Inside a shaker drive, greasy gearing turns just below the motor's leads and a sensor board. We need a barrier between them, 400 a year.

Plan positions are from the housing's centre, heights from the face that it is screwed to.
- M3 screws: (-43,-62),(-43,-92),(55.5,-104.5),(57,-27),(47,19).
- Below: gear Ø102 at (-10,-13), 2 mm down. Above: rotor Ø72 at (0.4,-72.1), 1 mm up.
- The rotor's Ø21 hub turns in the barrier's plane; its Ø22 pinion must pass through at assembly.
- Bearing flange Ø71 at (-10,-13), against the same face.
- Walls: x±62, y-110, corners R8, widened to R49.5 round the motor; posts R9.5 at (±62.5,-46).
- Board 36x18 at (42.8,4.3). Its Hall switch reads a magnet in the gear through the barrier. The leads run round the rotor and along the right wall to it.

Only 3 mm lies between gear and rotor. A flat 1 mm sheet against the fixing face leaves 1 mm of air on each side, so it has no folds or ribs.

It is 5052 aluminium because the Hall switch must see the magnet through it; a steel sheet would divert the field. Laser cutting gives the whole outline without a tool.

The sheet covers the motor, the leads and the board. Its edge stays 0.4 mm from the walls and from the bearing flange, so it drops in without filing and leaves little room for grease to pass. The shaft hole is 23 mm. The 22 mm pinion goes through it, and the 21 mm hub then turns with 1 mm to spare all round. The fifth screw lies beyond the board's edge, so the outline has a small round ear there.

The model, in build123d:

```python
"""Wiring cover. Height 0 is its underside, 1 mm below the face that it is screwed to."""

import math
from build123d import *

def polar(radius, angle, centre=(0, 0)):
    return (centre[0] + radius * math.cos(math.radians(angle)), centre[1] + radius * math.sin(math.radians(angle)))


WIDTH = 138
LENGTH = 262
CAVITY_X = 62
CAVITY_Y = 110
CAVITY_R = 8
NOSE_R = 49.5
SIDE_SCREWS = [(x, y) for x in (-62.5, 62.5) for y in (-46, 30)]
CASE_BOSS_R = 9.5
MODULE = 1
PINION_TEETH = 20
GEAR_TEETH = 100
CRANK = (-10, -13)
FLANGE_D = 71
MOTOR = polar(MODULE * (PINION_TEETH + GEAR_TEETH) / 2, -80, CRANK)
COVER_T, COVER_GAP, COVER_HOLE_D, COVER_SHAFT_D, COVER_EAR_R = 1, 0.4, 3.4, 23, 4.5
COVER_FIELDS = [(-48, -30), (18, 16.5)]  # their far left corners
COVER_SCREWS = [(-43, -62), (-43, -92), (55.5, -104.5), (57, -27), (47, 19)]


def span(x0, x1, y0, y1, radius=0, mode=Mode.ADD):
    """A rectangle between its four sides."""
    with Locations((x0, y0)):
        if radius:
            RectangleRounded(x1 - x0, y1 - y0, radius, align=Align.MIN, mode=mode)
        else:
            Rectangle(x1 - x0, y1 - y0, align=Align.MIN, mode=mode)


def sharp_corners(builder):
    """The vertices of a sketch at which its edges aren't tangent."""
    edges = builder.edges()
    def kinked(vertex):
        ways = [edge % end for edge in edges for end in (0, 1) if (edge @ end - Vector(vertex)).length < 1e-4]
        return len(ways) == 2 and ways[0].cross(ways[1]).length > 1e-3
    return builder.vertices().filter_by(kinked)


def cavity_outline(grow=0):
    """The room between the housing's walls, which pass inside the side screws and round the motor; a negative grow draws it in by that gap."""
    with BuildSketch() as outline:
        RectangleRounded(2 * (CAVITY_X + grow), 2 * (CAVITY_Y + grow), CAVITY_R + grow)
        with Locations(*SIDE_SCREWS):
            Circle(CASE_BOSS_R - grow, mode=Mode.SUBTRACT)
        fillet(sharp_corners(outline), CAVITY_R + grow)
        with Locations(MOTOR):
            Circle(NOSE_R + grow)
        fillet(sharp_corners(outline), CAVITY_R - grow)
    return outline.sketch


def cover_outline():
    with BuildSketch() as outline:
        for left, far in COVER_FIELDS:
            span(left, WIDTH / 2, -LENGTH / 2, far)
        add(cavity_outline(-COVER_GAP), mode=Mode.INTERSECT)
        with Locations(COVER_SCREWS[-1]):
            Circle(COVER_EAR_R)
        with Locations(CRANK):
            Circle(FLANGE_D / 2 + COVER_GAP, mode=Mode.SUBTRACT)
        fillet(sharp_corners(outline), COVER_T)
        with Locations(MOTOR):
            Circle(COVER_SHAFT_D / 2, mode=Mode.SUBTRACT)
        with Locations(*COVER_SCREWS):
            Circle(COVER_HOLE_D / 2, mode=Mode.SUBTRACT)
    return outline.sketch


with BuildPart() as cover:
    extrude(cover_outline(), COVER_T, dir=(0, 0, 1))

result = cover.part
```
